Wanted: the travelling nut of a hand-turned height adjuster in a mower.

The screw is stainless, M12 x 1.75, upright and unlubricated. A slider rests loosely on the nut's top face, which is the datum, and presses on it with 108 N. After a bump it may fall back with five times that. Two cheeks of a lever swing beside the screw, 21.2 mm apart, and dip up to 6.9 mm below the datum.

A plastic housing surrounds all this. Its side walls are 31.4 mm apart at the narrowest, and its front wall lies 10.6 mm from the screw's axis. The nut must not turn with the screw. It travels 22.8 mm, and at the bottom it lands on a flat pillar 14 mm across. The adjuster is used a few times a month. We need 5,000 a year.

Dry running on stainless steel calls for acetal, which slides without grease. The nut is moulded with a core hole and then tapped, which avoids an unscrewing core in a tool for 5,000 parts a year.

The shape has two storeys. A neck of 18 mm rises between the lever's cheeks and carries the slider. Below it a plate of 20 x 30.2 mm reaches nearly to the housing's walls. Low in the housing it turns by about 3° before a corner meets the front wall, which stops it; the side walls would do so only at 5°. The plate starts 8 mm under the top face, so the cheeks clear it by 1.1 mm at their lowest.

The plate is 3.5 mm thick, which gives 11.5 mm of thread, or 6.5 turns. Each turn bears on about 33 mm², so 108 N makes 0.5 MPa and the falling deck 2.5. Its flat underside meets the pillar and ends the travel.

The part in build123d (millimetres):

```python
"""Height nut. z = 0 is the plate's upper face; the datum, the nut's top face, is at z = 8."""

import math
from build123d import *

NUT_BELOW, NUT_ABOVE = 3.5, 8


def tan(degrees):
    return math.tan(math.radians(degrees))


def oblong(x0, x1, y0, y1, radius=0):
    return [(x0, y0, radius), (x1, y0, radius), (x1, y1, radius), (x0, y1, radius)]


def outline(points, z=0, grow=0):
    """A closed wire through corners (x, y) or (x, y, radius), moved outward by grow."""
    spots = [Vector(p[0], p[1], z) for p in points]
    hand = math.copysign(1, sum(a.cross(b).Z for a, b in zip(spots, spots[1:] + spots[:1])))
    corners = []
    for k, spot in enumerate(spots):
        come, go = (spot - spots[k - 1]).normalized(), (spots[(k + 1) % len(spots)] - spot).normalized()
        turn = math.atan2(come.cross(go).Z, come.dot(go))
        out = Vector(come.Y + go.Y, -come.X - go.X).normalized() * hand
        spot += out * (grow / math.cos(turn / 2))
        radius = points[k][2] if len(points[k]) > 2 else 0
        if radius:
            convex = math.copysign(1, turn * hand)
            radius = max(radius + convex * grow, 0.25)
            reach = radius * abs(math.tan(turn / 2))
            corners.append((spot - come * reach, spot - out * (convex * radius * (1 / math.cos(turn / 2) - 1)), spot + go * reach))
        else:
            corners.append((spot,))
    edges = []
    for corner, following in zip(corners, corners[1:] + corners[:1]):
        if len(corner) > 1:
            edges.append(Edge.make_three_point_arc(*corner))
        if (corner[-1] - following[0]).length > 1e-6:
            edges.append(Edge.make_line(corner[-1], following[0]))
    return Wire(edges)


def prism(points, z0, z1, draft=0, grow=0):
    """An outline drawn from z0 to z1; with draft it narrows on the way."""
    if not draft:
        return Solid.extrude(Face(outline(points, z0, grow)), (0, 0, z1 - z0))
    return stack(points, [(z0, grow), (z1, grow - abs(z1 - z0) * tan(draft))])


def stack(points, levels):
    """One outline at several levels (z, grow), with straight flanks between them."""
    return Solid.make_loft([outline(points, z, grow) for z, grow in levels], ruled=True)


def peg(x, y, d, z0, z1, draft=0):
    """An upright round of diameter d at z0; with draft it narrows toward z1."""
    plane, height = Plane((x, y, z0), x_dir=(1, 0, 0), z_dir=(0, 0, z1 - z0)), abs(z1 - z0)
    return Solid.make_cone(d / 2, d / 2 - height * tan(draft), height, plane) if draft else Solid.make_cylinder(d / 2, height, plane)


with BuildPart() as nut:
    add([prism(oblong(-10, 10, -15.1, 15.1, 2), 0, -NUT_BELOW, 1), peg(0, 0, 18, 0, NUT_ABOVE, 1)])
    Hole(6)

result = nut.part
```
